A mechanic presses this button with a thumb or finger to let trapped air out of a grease gun. It sits on the end of a pin inside the vent body, and a spring returns it. Depths are measured inward from the vent body's outer end face.

- Vent body: 7 mm bore, 14.5 mm deep; its end face is 8.4 mm across.
- Pin: 3.02 mm, ending 0.3 mm inside the face at rest. The button must stay on it for good.
- Spring: 6 mm outside, 0.6 mm wire. It bears on the button at 4.8 mm at rest, with 8 N, rising to 15 N.
- Travel: 4 mm, ended by the button itself against the end face.
- Air flows along the bore to a 1.5 mm side hole at 9.5 mm.
- Rain, dust and grease.
- Number needed: 50,000 a year.

The button needs a true press hole and a flat spring face, both on one axis. Turning gives both, from 11SMnPb30 bar, zinc plated.

The hole is reamed to 3 mm for the 3.02 mm pin and is 4.5 mm deep, which matches the pin's reach past the spring face. The drill runs a little deeper to give the reamer room.

The shank is 6 mm across, so the spring bears on its full face, and 0.5 mm stays free all round in the vent body's bore. It is 6 mm long, so the drilled hole ends inside it and the 4.5 mm neck above stays solid.

The head is 9.5 mm across and 1.2 mm thick. It overlaps the 7 mm bore by 1.25 mm all round and lands on the end face after 4 mm. A 1 mm cove joins neck and head.

CAD program (FreeCAD, mm):

```python
"""Vent button. The face that the spring presses at z = 0."""

import FreeCAD as App
import Part
from FreeCAD import Vector

BUTTON_D = 9.5
BUTTON_H = 1.2
BUTTON_L = 10
BUTTON_NECK_D = 4.5
BUTTON_COVE = 1
BUTTON_SHANK_D = 6
BUTTON_SHANK_L = 6
BUTTON_HOLE, BUTTON_DRILL, BUTTON_HOLE_L = 3, 2.8, 4.5


def turned(*points):
    """The solid of an (r, z) outline about z."""
    outline = Part.makePolygon([Vector(x, 0, z) for x, z in points + points[:1]])
    return Part.Face(outline).revolve(Vector(0, 0, 0), Vector(0, 0, 1), 360)


def drilled(d, depth):
    """The room that a 118 degree drill leaves, from z = 0 upward."""
    return turned((0, 0), (d / 2, 0), (d / 2, depth), (0, depth + 0.3 * d))


r, neck, brim = BUTTON_SHANK_D / 2, BUTTON_NECK_D / 2, BUTTON_L - BUTTON_H
button = turned((0, 0), (r, 0), (r, BUTTON_SHANK_L), (neck, BUTTON_SHANK_L + r - neck), (neck, brim), (BUTTON_D / 2, brim),
                (BUTTON_D / 2, BUTTON_L - 0.4), (BUTTON_D / 2 - 0.4, BUTTON_L), (0, BUTTON_L))
neck_edges = [e for e in button.Edges
              if isinstance(e.Curve, Part.Circle) and abs(e.Curve.Radius - neck) < 1e-6]
result = (
    button.makeFillet(BUTTON_COVE, neck_edges)
    .cut(drilled(BUTTON_DRILL, BUTTON_HOLE_L + 0.6))
    .cut(Part.makeCylinder(BUTTON_HOLE / 2, BUTTON_HOLE_L))
)
Part.show(result)
```
